- Function: bring cooling water and one signal through a vacuum chamber's base plate to a quartz thickness monitor.
- Port: a plain 26 mm hole in a plate 15 mm thick, with a smooth top face. Vacuum is above, room air below. On the plate, a raised ridge begins 21 mm from the port's axis.
- Water: two stainless tubes of 3 mm pass straight through, 8 mm to either side of the axis, vacuum-tight for good. Pressure is up to 3.4 bar.
- Signal: 5 mm from the axis, square to the tubes' line. A hermetic SMA jack, M6 with 4 mm of thread, seals on the upper face. An SMA jack with the same thread enters from below; its 4.1 mm stem reaches 26.5 mm above its seat and must end 0.5 mm under the upper jack's thread.
- Vacuum: 1e-5 mbar, no baking.
- Output: 40 a year.

Water must never leak into the vacuum, so the tubes are brazed in rather than sealed with rubber. That calls for a body of 304, like the tubes, which can go through a vacuum furnace. The 3.1 mm holes leave 0.05 mm round each tube for the braze, over the body's whole 31 mm.

The signal jacks set that length: 26.5 mm of stem, 0.5 mm of gap and 4 mm of thread. A 5 mm hole runs through for the stem, tapped M6 for 6 mm at both ends.

Below the flange a 25.4 mm shank centres the body in its port, and an M25 × 1.5 thread takes a nut under the plate. The stem is 22 mm long, so 7 mm of it stands below the plate.

The flange is 36 mm across and 9 mm thick, and keeps 3 mm from the ridge. In its underside a groove 1.5 mm deep squeezes a 28 × 2 mm O-ring by 25%. Air pushes the body up with about 0.1013 × π/4 × 30² = 72 N, which the nut holds easily.

CAD program (CadQuery, mm):

```python
"""Crystal feedthrough."""

import math
import cadquery as cq

PITCH = {1.6: 0.35, 2.5: 0.45, 3: 0.5, 4: 0.7, 5: 0.8, 6: 1, 8: 1.25, 10: 1.5}
RELIEF = {0.5: 1.3, 0.7: 1.3, 0.75: 1.3, 1: 2, 1.5: 3.15}  # pitch: width of the groove in which a thread ends
GROOVE = {1.5: (2, 1.15), 2: (2.65, 1.5)}  # O-ring cord: width and depth of its face groove
BASE_T = 15
PORT_BOLT = 25.4
PORT_SEAL = 28
PORT_THREAD, PORT_PITCH, PORT_SHANK, PORT_STEM = 25, 1.5, BASE_T - 4, BASE_T + 7
COOLED_FOOT = (36, 9)
TUBE_D = 3
RISER_X = 0
TUBE_Y = 8
BRAZE_GAP = 0.1
JACK_THREAD = 4
SIDES = (-1, 1)
COOLED_JACKS = [(-5, 0)]


def spigot(size, pitch, shoulder, tip):
    """A threaded end, with a relief at its shoulder and a chamfer at its tip."""
    r, lead, way = size / 2, round(0.7 * pitch + 0.01, 1), math.copysign(1, tip - shoulder)
    neck = shoulder + way * RELIEF[pitch]
    return (
        cq.Workplane("XZ")
        .polyline([(0, shoulder), (r - lead, shoulder), (r - lead, neck), (r, neck), (r, tip - way * lead), (r - lead, tip), (0, tip)])
        .close()
        .revolve(360, (0, 0), (0, 1))
    )


def seal_groove(inside, cord, z, into):
    width, depth = GROOVE[cord]
    r = inside / 2
    return cq.Workplane("XY", origin=(0, 0, z)).circle(r + width).circle(r).extrude(into * depth)


flange, top = COOLED_FOOT
body = (
    cq.Workplane("XY")
    .circle(flange / 2)
    .extrude(top)
    .faces(">Z")
    .edges()
    .chamfer(0.5)
    .union(cq.Workplane("XY").circle(PORT_BOLT / 2).extrude(-PORT_SHANK))
    .union(spigot(PORT_THREAD, PORT_PITCH, -PORT_SHANK, -PORT_STEM))
    .cut(seal_groove(PORT_SEAL, 2, 0, 1))
)
body = (
    body.copyWorkplane(cq.Workplane("XY", origin=(0, 0, top)))
    .pushPoints([(RISER_X, s * TUBE_Y) for s in SIDES])
    .hole(TUBE_D + BRAZE_GAP)
)
body = (
    body.copyWorkplane(cq.Workplane("XY", origin=(0, 0, top)))
    .pushPoints(COOLED_JACKS)
    .cboreHole(6 - PITCH[6], 6, JACK_THREAD + 2)
)
body = (
    body.copyWorkplane(cq.Workplane("XY", origin=(0, 0, -PORT_STEM)))
    .pushPoints(COOLED_JACKS)
    .circle(6 / 2)
    .cutBlind(JACK_THREAD + 2)
)

result = body
```
